The topmost level of a serving robot has a 1.5 mm steel sheet below and a moulded lid above, and a visible band must join and frame them. Taking the middle of the edge behind the robot's neck as datum, y rearward, the lid is 424 mm wide, ends at y = 442 with 200 mm corners, and reaches 37 mm forward with 135 mm corners on both sides of the neck, which is 208 mm wide; its underside is 12 mm above the sheet's, but its screw bosses reach down to 4.5 mm above that same face. The steel lies 3.3 mm inside that outline but does not reach forward beside the neck, and a tab 124 mm wide leaves it toward the neck. Screws of 3.5 mm pass up into the lid at (±160, 12), (±152, 360) and (0, 425). It bears only the lid and leaning hands, and 2,000 are needed a year.

The band has to hide the steel's cut edge, so I give it an L section: a wall 12 mm high and 2.5 mm thick outside, and a 3 mm floor that lies on the sheet. A step under the floor lets the steel in by its own 1.5 mm, with 0.4 to 0.5 mm of play round it.

The floor reaches 26 mm in from the edge, far enough to take all five screws through 4 mm holes. They clamp sheet, band and lid together, so the band needs no fasteners of its own. The middle stays open, which saves material.

Beside the neck the outline leaves an opening 212 mm wide, 2 mm clear on each side, with rounded inner corners. Under the wall behind the neck, a slot 126 mm wide and 1.5 mm high lets the steel tab through.

White ABS is injection moulded, parted at the upper edge, where the lid covers the line.

CAD program (FreeCAD, mm):

```python
"""Lid rim. z = 0 is the underside of the steel sheet; the middle of the edge behind the neck lies at x = 0, y = -145."""

import math
import FreeCAD as App
import Part
from FreeCAD import Vector

SIDES = (1, -1)  # the robot's left, then its right
WALL, THIN = 3, 2.5  # the band's floor; its wall
DRAFT = math.tan(math.radians(0.6))
PASS_D = 4
TRAY_X, TRAY_FRONT, TRAY_NOSE, TRAY_REAR, TRAY_FRONT_R, TRAY_REAR_R = 212, -145, -185, 297, 135, 200
TRAY_PLAN = ((TRAY_X, TRAY_NOSE, TRAY_FRONT_R), (TRAY_X, TRAY_REAR, TRAY_REAR_R), (-TRAY_X, TRAY_REAR, TRAY_REAR_R), (-TRAY_X, TRAY_NOSE, TRAY_FRONT_R))
TRAY_NOTCH = ((300, -300, 1), (300, TRAY_FRONT, 1), (-300, TRAY_FRONT, 1), (-300, -300, 1))
NECK_NOTCH = ((106, -300, 1), (106, TRAY_FRONT, 26), (-106, TRAY_FRONT, 26), (-106, -300, 1))
FRONT_CENTRE, REAR_CENTRE = (TRAY_X - TRAY_FRONT_R, TRAY_NOSE + TRAY_FRONT_R), (TRAY_X - TRAY_REAR_R, TRAY_REAR - TRAY_REAR_R)
SUPPORT_T = 1.5
RIM_H = 12
RIM_FLANGE = 26
TONGUE_W = 124
CATCH_ANGLE = 45
CATCH_SCREW_R = 118
CLIP_ANGLE = 40
CLIP_INSET = 17
CLIP_SET = 0.25  # the two rear side screws sit so much further in


def sin(degrees):
    return math.sin(math.radians(degrees))


def cos(degrees):
    return math.cos(math.radians(degrees))


def both(points):
    """Points on the left, and their twins on the right."""
    return [(side * x, y) for side in SIDES for x, y in points]


def outline(corners, inset=0, z=0):
    """Lines and tangent arcs round square corners (x, y, radius) that run anticlockwise, moved in by inset."""
    turns, edges = [], []
    for k, (x, y, radius) in enumerate(corners):
        here = Vector(x, y, z)
        come = (here - Vector(*corners[k - 1][:2], z)).normalize()
        go = (Vector(*corners[(k + 1) % len(corners)][:2], z) - here).normalize()
        here = here + (go - come) * inset
        radius = radius - inset
        middle = here + (go - come).normalize() * (radius * (math.sqrt(2) - 1))
        turns.append((here - come * radius, middle, here + go * radius))
    for (start, middle, end), (onward, _, _) in zip(turns, turns[1:] + turns[:1]):
        edges.append(Part.Arc(start, middle, end).toShape())
        edges.append(Part.LineSegment(end, onward).toShape())
    return Part.Wire(edges)


def tiers(corners, *levels):
    """A drafted body: the outline at each level (height, inset), joined by straight faces."""
    return Part.makeLoft([outline(corners, inset, z) for z, inset in levels], True, True)


def peg(at, diameter, length):
    """A hole that widens upwards from at."""
    return Part.makeCone(diameter / 2, diameter / 2 + length * DRAFT, length, at)


def on_front_arc(radius, angle):
    return FRONT_CENTRE[0] + radius * cos(angle), FRONT_CENTRE[1] - radius * sin(angle)


def on_rear_arc(radius, angle):
    return REAR_CENTRE[0] + radius * cos(angle), REAR_CENTRE[1] + radius * sin(angle)


TRAY_SCREWS = [
    (0, TRAY_REAR - CLIP_INSET),
    *both([on_rear_arc(TRAY_REAR_R - CLIP_SET - CLIP_INSET, CLIP_ANGLE), on_front_arc(CATCH_SCREW_R, CATCH_ANGLE)]),
]


def tray_body(notch, *levels):
    return tiers(TRAY_PLAN, *levels).cut(tiers(notch, *((z, -inset) for z, inset in levels)))


notch = NECK_NOTCH

ring = tray_body(notch, (0, 0.2), (RIM_H, 0))
ring = ring.cut(tray_body(notch, (SUPPORT_T + WALL, THIN + 0.3), (RIM_H, THIN)))
ring = ring.cut(tray_body(notch, (0, THIN + 0.3), (SUPPORT_T, THIN + 0.4)))
ring = ring.cut(tray_body(TRAY_NOTCH, (0, RIM_FLANGE), (RIM_H, RIM_FLANGE - 0.3)))
ring = ring.cut(Part.makeBox(TONGUE_W + 2, 20, SUPPORT_T, Vector(-(TONGUE_W + 2) / 2, TRAY_FRONT - 10, 0)))
ring = ring.cut([peg(Vector(x, y, 0), PASS_D, 8) for x, y in TRAY_SCREWS])

result = ring.removeSplitter()
Part.show(result)
```
